- Holds a straight waterjet cutting head to the flat face of a vertical arm; the head must come off without disturbing this part.
- Datum: the jet's axis, with heights from the cutting point.
- The head's nozzle tube is 22 mm in diameter. It has 26 mm collars: one ends at 126.9 mm, the other runs from 152 to 155 mm.
- The upper collar sets the head's height and must rest on a face at 152 mm.
- The arm's face is 18.5 mm behind the axis. Two M6 screws come through it at 156 mm height, 38 mm apart.
- A loose cap closes on the tube from the front with two M6 screws at 139.5 mm, also 38 mm apart.
- Free height between head body and valve: 124 to 166 mm.
- Loads: the head and 5 kg of tooling; 500 N upward if the nozzle hits the plate.
- Constant spray; 40 a year.

The tube is gripped between its collars, so the clamping bore runs from 127 to 152 mm. The upper collar rests on the top of that bore and fixes the height; the lower one meets the underside if the nozzle is pushed up.

The arm's screws sit at 156 mm, above the collar's seat, so the block continues to 163 mm. That stays 3 mm below the valve. A 27 mm half-round pocket clears the 26 mm collar there.

With separate screws for arm and cap, a head is changed by removing the cap alone. All four threads go right through and can be drilled from one side.

The front face stops 0.5 mm short of the axis, so cap and base pull onto the tube before they touch. A push of 500 N, 18.5 mm from the arm, makes 9.3 N m. The screws sit 7 mm below the block's top edge, so each M6 is pulled with about 0.7 kN, which it bears easily. The block is milled from aluminium bar, 56 mm wide, and anodised against the spray.

The part in OpenSCAD (millimetres):

```openscad
// Clamp base.

$fn = 96;

NOZZLE_D = 22;
CLAMP_Z = [127, 152];
CLAMP_HALF = 28;
CLAMP_DEPTH = 18;
CLAMP_SCREWS = [-19, 19];
CLAMP_GAP = 0.5;
NOZZLE_COLLAR = [26, 3, 0.1];
DROP_CLAMP_Z = 156;

top = DROP_CLAMP_Z + 7;
eps = 0.01;

module block(x, y, z) {
    translate([x[0], y[0], z[0]])
        cube([x[1] - x[0], y[1] - y[0], z[1] - z[0]]);
}

module base() {
    difference() {
        block([-CLAMP_HALF, CLAMP_HALF], [CLAMP_GAP, CLAMP_GAP + CLAMP_DEPTH], [CLAMP_Z[0], top]);

        translate([0, 0, CLAMP_Z[0] - eps])
            cylinder(d = NOZZLE_D, h = top - CLAMP_Z[0] + 2 * eps);

        translate([0, 0, CLAMP_Z[1]])
            cylinder(d = NOZZLE_COLLAR[0] + 1, h = top - CLAMP_Z[1] + eps);

        for (x = CLAMP_SCREWS, z = [(CLAMP_Z[0] + CLAMP_Z[1]) / 2, DROP_CLAMP_Z])
            translate([x, CLAMP_GAP - eps, z])
                rotate([-90, 0, 0])
                    cylinder(d = 6, h = CLAMP_DEPTH + 2 * eps);
    }
}

base();
```
